- Each battery pack of a spraying drone plugs in at a socket on a rear leg. This part holds the socket on the leg.
- Leg: a thin-walled tube, 20 mm outside, which must not be drilled here.
- Socket: 36 × 18 mm and 28 mm long, lying parallel to the leg. The plug, of the same outline, enters from below, and the wires leave above.
- Room: the pack's strap lies 63 mm inboard of the leg's axis. Along the leg there are 35 mm free above the seat's middle.
- Load: a hand that plugs and pulls, 100 N along the leg. Pulling the plug is also the emergency stop.
- The seat's height on the leg is set at assembly.
- Rain, dust, crop chemicals.
- 600 a year.

An undrilled tube calls for a clamp, so the seat is a slit collar, 14 mm high, with a bore of 20.1 mm. An M3 screw through two ears closes the 1.5 mm slit. It can be slid to its height, and moved again later.

Beside the collar is an open pocket, 36.3 × 18.3 mm, into which the socket is bonded. It is open at both ends, so the plug can enter from below and the wires leave above. The socket's middle is 33 mm from the leg's axis, and the seat ends 54 mm from it, clear of the strap. The pocket's long walls are 2.35 mm thick.

At 600 a year a mould with a slide for the screw hole is hard to justify, so it is printed from PA12 powder, which is tough and needs no supports. The collar's grip under a 100 N pull, 33 mm off the leg, is to be tested.

The model, in FreeCAD:

```python
"""Plug seat. A collar with a pocket for one pack's socket"""

import FreeCAD as App
import Part
from FreeCAD import Vector

CLEAR = {3: 3.4, 4: 4.5, 5: 5.5, 6: 6.6}    # clearance holes
LEG_D = 20
COLLAR_H = 14


def block(xs, ys, zs):
    return Part.makeBox(xs[1] - xs[0], ys[1] - ys[0], zs[1] - zs[0], Vector(xs[0], ys[0], zs[0]))


def rounded(width, height, radius, x):
    """A block as tall as the collar, centred on x, with rounded upright edges."""
    box = block((x - width / 2, x + width / 2), (-height / 2, height / 2), (-COLLAR_H / 2, COLLAR_H / 2))
    return box.makeFillet(radius, [e for e in box.Edges if e.BoundBox.ZLength > COLLAR_H / 2])


COLLAR_EAR = 17


def leg_collar(body):
    """A slit collar for a leg that runs along z, with its screw along x on the +y side."""
    collar = Part.makeCylinder(LEG_D / 2 + 3, COLLAR_H, Vector(0, 0, -COLLAR_H / 2))
    ear = block((-5, 5), (0, COLLAR_EAR + 4), (-COLLAR_H / 2, COLLAR_H / 2))
    body = body.fuse(collar).fuse(ear).removeSplitter()
    body = body.cut(Part.makeCylinder((LEG_D + 0.1) / 2, 2 * COLLAR_H, Vector(0, 0, -COLLAR_H)))
    body = body.cut(block((-0.75, 0.75), (0, COLLAR_EAR + 4), (-COLLAR_H, COLLAR_H)))
    return body.cut(Part.makeCylinder(CLEAR[3] / 2, 10, Vector(-5, COLLAR_EAR, 0), Vector(1, 0, 0)))


POWER_SOCKET = (36, 18, 28)
POWER_SOCKET_X = -33

seat = rounded(POWER_SOCKET[0] + 8, POWER_SOCKET[1] + 5, 2, POWER_SOCKET_X + 1)
seat = seat.cut(rounded(POWER_SOCKET[0] + 0.3, POWER_SOCKET[1] + 0.3, 2, POWER_SOCKET_X))
seat = leg_collar(seat)

result = seat
Part.show(result)
```
